Lower half of the robot's carrying grip: the half the fingers pull on, with 120 N when the robot comes out full. Datum: the handle's pivot axis at mid-width; x across, z up to the grip.

- Upper half: meets this one at z = 169.5. Half widths are 21.5 mm at x = 0, 26.8 at 72 and 24.5 at the ends, x = ±149.5. Two 6 mm posts at x = 0, y = ±10 reach down to z = 165.5; four more, at x = ±138, y = ±16.5, stop at z = 171. All take 2.9 mm screws.
- Arms: each sends in a ring 43.6 mm across, 4 deep, and a tongue 41 wide and 3 thick, centred on the joint, with holes at the four outer posts.
- Two floats, 44 mm across, lie at x = ±74 to ±128, centred on z = 172, and must not wander.

It must flood and drain. Sun and pool water. 20,000 a year.

Sun and 20,000 a year lead to moulded ASA, as a half shell with 2.2 mm walls.

The fingers push this half up against the arms' tongues, so its four end bosses carry the load in compression, 30 N each. Webs tie them to the wall. With a hand 90 mm wide, the middle sees 60 x (138 - 22.5) = 6.9 N·m. As a half tube of 20.4 mm radius, its section modulus is about 430 mm³, which gives 16 MPa even if this half works alone. Two long ribs stiffen it further.

Screws enter from below, in 6.2 mm wells that hide the heads, and clamp 2 mm of plastic. The middle bosses have sockets for the upper half's posts. Half bulkheads at both ends of each float keep it in place; they are parted in the middle, so water runs to two 8 x 3.4 mm drains. A panel sunk 0.6 mm marks the hold.

The model, in FreeCAD:

```python
"""Grip bottom."""

import math
import FreeCAD as App
import Part
from FreeCAD import Vector

THIN = 2.0
DRAFT, DEEP_DRAFT = math.tan(math.radians(1)), math.tan(math.radians(0.7))
CLEAR = {2.2: 2.5, 2.9: 3.2, 3.5: 3.8, 3: 3.4, 4: 4.4}
GRIP = [(0, 148.5, 200, 21.5, 2.2, 3), (36, 148.5, 200.5, 22, 2.2, 2.8), (72, 148.5, 203, 26.8, 2.2, 2.2), (110, 146.6, 199, 26, 2.1, 2), (149.5, 145, 194, 24.5, 2, 2)]
PALM = [(147, 110, 52, 16), (158, 108, 30, 6)]  # a sunk panel under the grip, with bevelled edges: z, length, width, radius
GRIP_Z = 169.5
GRIP_SCREWS = [(0, -10), (0, 10), *[(x, y) for x in (-138, 138) for y in (-16.5, 16.5)]]
GRIP_DRAINS = (83, -3)
FLOAT_X = 74
FLOAT_L = 54
Y = Vector(0, 1, 0)
Z = Vector(0, 0, 1)


def outline(width, height, radius, u, v, z):
    """A closed rectangle about (u, v) at height z, with round corners if it has a radius."""
    a, b = width / 2 - radius, height / 2 - radius
    corners = [(u - a, v - b), (u + a, v - b), (u + a, v + b), (u - a, v + b)]
    if not radius:
        points = [Vector(x, y, z) for x, y in corners]
        return Part.makePolygon(points + points[:1])
    bends = []
    for k, (x, y) in enumerate(corners):
        turns = [math.radians(180 + 90 * k + t) for t in (0, 45, 90)]
        bends.append([Vector(x + radius * math.cos(t), y + radius * math.sin(t), z) for t in turns])
    edges = []
    for bend, following in zip(bends, bends[1:] + bends[:1]):
        edges.append(Part.Arc(*bend).toShape())
        edges.append(Part.LineSegment(bend[2], following[0]).toShape())
    return Part.Wire(edges)


def drafted(width, height, radius, u, v, start, end, draft=DRAFT):
    """An extrusion that narrows from start to end."""
    grow = -draft * abs(end - start)
    far_radius = radius + grow if radius else 0
    return Part.makeLoft([outline(width, height, radius, u, v, start),
                          outline(width + 2 * grow, height + 2 * grow, far_radius, u, v, end)], True, True)


def boss(d, start, end, x, y):
    """A round pin or hole, d across at its end and wider toward its start."""
    return Part.makeCone(d / 2 + DEEP_DRAFT * (end - start), d / 2, end - start, Vector(x, y, start))


def blend(rows, count):
    """Rows at even steps on curves that never overshoot; the first column gives the step."""
    steps = [b[0] - a[0] for a, b in zip(rows, rows[1:])]
    rates = [[(v - u) / h for u, v in zip(a, b)] for a, b, h in zip(rows, rows[1:], steps)]
    slopes = [rates[0], *([2 * p * q / (p + q) if p * q > 0 else 0 for p, q in zip(a, b)] for a, b in zip(rates, rates[1:])), rates[-1]]
    run, out = [row[0] - rows[0][0] for row in rows], []
    for i in range(count):
        s = run[-1] * i / (count - 1)
        k = min(sum(r <= s for r in run), len(steps)) - 1
        t, h = (s - run[k]) / steps[k], steps[k]
        out.append([(1 + 2 * t) * (1 - t) ** 2 * a + t * (1 - t) ** 2 * h * p + t * t * (3 - 2 * t) * b + t * t * (t - 1) * h * q
                    for a, b, p, q in zip(rows[k], rows[k + 1], slopes[k], slopes[k + 1])])
    return out


def spline(points, first, last):
    """A smooth cubic through points at whole parameters, with the given end derivatives."""
    n = len(points) - 1
    ways = [first] + [Vector(0, 0, 0) for _ in range(n - 1)] + [last]
    for _ in range(40):  # settles the inner derivatives so that the curvature is continuous
        for i in range(1, n):
            ways[i] = ((points[i + 1] - points[i - 1]) * 3 - ways[i - 1] - ways[i + 1]) * 0.25
    poles = [points[0], points[0] + first * (1 / 3)]
    for i in range(1, n):
        second = (points[i + 1] - points[i]) * 6 - ways[i] * 4 - ways[i + 1] * 2
        poles.append(points[i] - second * (1 / 6))
    poles += [points[n] - last * (1 / 3), points[n]]
    curve = Part.BSplineCurve()
    curve.buildFromPolesMultsKnots(poles, [4] + [1] * (n - 1) + [4], [float(k) for k in range(n + 1)], False, 3)
    return curve.toShape()


def bow(centre, across, up, fullness, count=10):
    """Half of a full oval, from centre + across over centre + up to centre - across; its flanks lean in by the draft."""
    width, height = across.Length, up.Length
    lean = min(1.5 * DRAFT * height / width, 0.3)
    fine = []
    for k in range(241):
        c, s = math.cos(math.radians(k * 0.75)), math.sin(math.radians(k * 0.75))
        rise = s ** (2 / fullness) if 0 < k < 240 else 0
        fine.append(complex((1 - lean * rise) * math.copysign(abs(c) ** (2 / fullness), c) * width, rise * height))
    run = [0]
    for a, b in zip(fine, fine[1:]):
        run.append(run[-1] + abs(b - a))
    points = [fine[0]]
    for k in range(1, count):
        s = run[-1] * k / count
        i = sum(r <= s for r in run) - 1
        points.append(fine[i] + (fine[i + 1] - fine[i]) * ((s - run[i]) / (run[i + 1] - run[i])))
    points.append(fine[-1])
    first, last = [(up * way - across * lean).normalize() * (run[-1] / count) for way in (1, -1)]
    return spline([centre + across * (p.real / width) + up * (p.imag / height) for p in points], first, last)


def grip_body(inset=0.0):
    """The grip, or the room in it, which runs past both ends."""
    sections = []
    for x, low, top, half, full_top, full_low in blend([(-x, *rest) for x, *rest in GRIP[:0:-1]] + GRIP, 17):
        centre = Vector(x * (1 + inset / 300), 0, GRIP_Z)
        sections.append(Part.Wire([bow(centre, Y * (half - inset), Z * (top - GRIP_Z - inset), full_top),
                                   bow(centre, Y * (inset - half), Z * (low - GRIP_Z + inset), full_low)]))
    return Part.makeLoft(sections, True, False, False, 8)


def float_ribs():
    """Half bulkheads at both ends of each float, parted in the middle for air and water."""
    return [drafted(1.4, 26, 0, side * x, y, GRIP_Z - 9, GRIP_Z - 40, -0.01)
            for side in (1, -1) for x in (FLOAT_X - 1.2, FLOAT_X + FLOAT_L + 1.2) for y in (-17, 17)]


def in_grip(features, room):
    return [solid for feature in features for solid in feature.common(room).Solids]


def grip_seat(x):
    return GRIP_Z - THIN - (1.5 if x else 4)


def make_grip_bottom():
    lower = Part.makeBox(320, 80, 49.95, Vector(-160, -40, GRIP_Z - 50))
    grip = grip_body().common(lower).cut(grip_body(2.2))
    palm = Part.makeLoft([outline(length, width, radius, 0, 0, z) for z, length, width, radius in PALM], True, True)
    grip = grip.cut(palm.cut(grip_body(0.6))).removeSplitter()

    room = grip_body(1.1)
    stiffeners = [drafted(2 * FLOAT_X - 8, 1.3, 0, 0, y, GRIP_Z - 3, 140, -0.01) for _, y in GRIP_SCREWS[:2]]  # stiffen the notch
    grip = grip.fuse(in_grip(stiffeners, room)).removeSplitter()
    bosses = [boss(9.2, 140, GRIP_Z - (1.5 if x else 2.5), x, y) for x, y in GRIP_SCREWS]
    grip = grip.fuse(in_grip(float_ribs() + bosses, room)).removeSplitter()
    webs = [drafted(5.6, 6, 0, x, y + math.copysign(5, y), GRIP_Z - 1.5, 150, -0.01) for x, y in GRIP_SCREWS if x]  # webs join the end bosses to the wall
    grip = grip.fuse(in_grip(webs, room)).removeSplitter()

    wells = [boss(6.2, 140, grip_seat(x), x, y).fuse(Part.makeCylinder(CLEAR[2.9] / 2, GRIP_Z - 150, Vector(x, y, 150)))
             for x, y in GRIP_SCREWS]
    sockets = [Part.makeCylinder(6.3 / 2, 4, Vector(x, y, GRIP_Z - 4)) for x, y in GRIP_SCREWS if not x]
    drains = [drafted(8, 3.4, 1.4, side * GRIP_DRAINS[0], GRIP_DRAINS[1], 140, 156) for side in (1, -1)]
    for hole in wells + sockets + drains:
        grip = grip.cut(hole)
    return grip.removeSplitter()


result = make_grip_bottom()
Part.show(result)
```
